A drop handle on a drawer hangs between two of these parts, which hold it to the wood and let it swing. Take the front of the handle's 2 mm backplate as datum. The plate has a 7.8 mm hole here. Behind it the 20 mm drawer front is bored 7.2 mm for 8 mm, then 4.5 mm right through, and an M4 × 20 screw with a 0.8 mm washer comes from inside.

The handle's pivot is a 4 mm pin lying across the post's axis, 10.5 mm in front of the datum, and reaching 3.5 mm past that axis. It grows out of a 7 mm ball centred 7 mm to one side. A hard pull puts 100 N on each post, straight outward. It is handled daily and should look like old brass furniture fittings. With 16 on a chest and 60 chests, that makes 960 a year.

Round in every section but one, this is a turning job: free-cutting brass rod, tapped, then headed in a second chucking and cross-drilled in a jig.

A 10 mm collar covers the 7.8 mm hole and clamps the plate. Behind it a 7 mm spigot, 9 long, passes the plate and enters the wood by 7 mm. It is tapped M4 for 8 mm, with the drill running on to 10.5 for the tap's lead. The screw's tip gets 6.2 mm into it, about one and a half diameters.

In front, the collar tapers to a 5.5 mm neck and an 8 mm ball, drilled 4.5 mm for the pin. The drilling takes the ball's side away, so the handle's own ball clears it. That eye is the weakest section, with about 16 mm² left: 100 / 16 = 6 MPa, very little for brass. Tumbling and polishing finish it.

The part in CadQuery (millimetres):

```python
"""Post. Its collar bears on the backplate at z = 0; a screw from inside the drawer draws it tight."""

import cadquery as cq

PLATE_T = 2
COLLAR_D, COLLAR_H, NECK_Z, NECK_D, HEAD_D, PIVOT_Z = 10, 1.5, 4, 5.5, 8, 12.5
SPIGOT_D, SPIGOT_L, THREAD_D, THREAD_L, TAP_DRILL, TAP_HOLE_L = 7, 9, 4, 8, 3.3, 10.5
EYE_D = 4.5

ball_z, neck_r = PIVOT_Z - PLATE_T, NECK_D / 2

post = (
    cq.Workplane("XZ")
    .polyline([
        (0, -SPIGOT_L), (SPIGOT_D / 2 - 0.5, -SPIGOT_L), (SPIGOT_D / 2, 0.5 - SPIGOT_L), (SPIGOT_D / 2, 0), (COLLAR_D / 2, 0),
        (COLLAR_D / 2, COLLAR_H), (neck_r, NECK_Z), (neck_r, ball_z), (0, ball_z),
    ])
    .close()
    .revolve(360, (0, 0, 0), (0, 1, 0))
)

head = cq.Workplane("XY").sphere(HEAD_D / 2).rotate((0, 0, 0), (0, 0, 1), 90).translate((0, 0, ball_z))
eye = cq.Workplane("YZ", origin=(0, 0, ball_z)).circle(EYE_D / 2).extrude(COLLAR_D / 2, both=True)

spigot_end = cq.Workplane("XY", origin=(0, 0, -SPIGOT_L))
thread = spigot_end.circle(THREAD_D / 2).extrude(THREAD_L)
tap_hole = spigot_end.circle(TAP_DRILL / 2).extrude(TAP_HOLE_L)

result = post.union(head).cut(eye).cut(thread).cut(tap_hole)
```
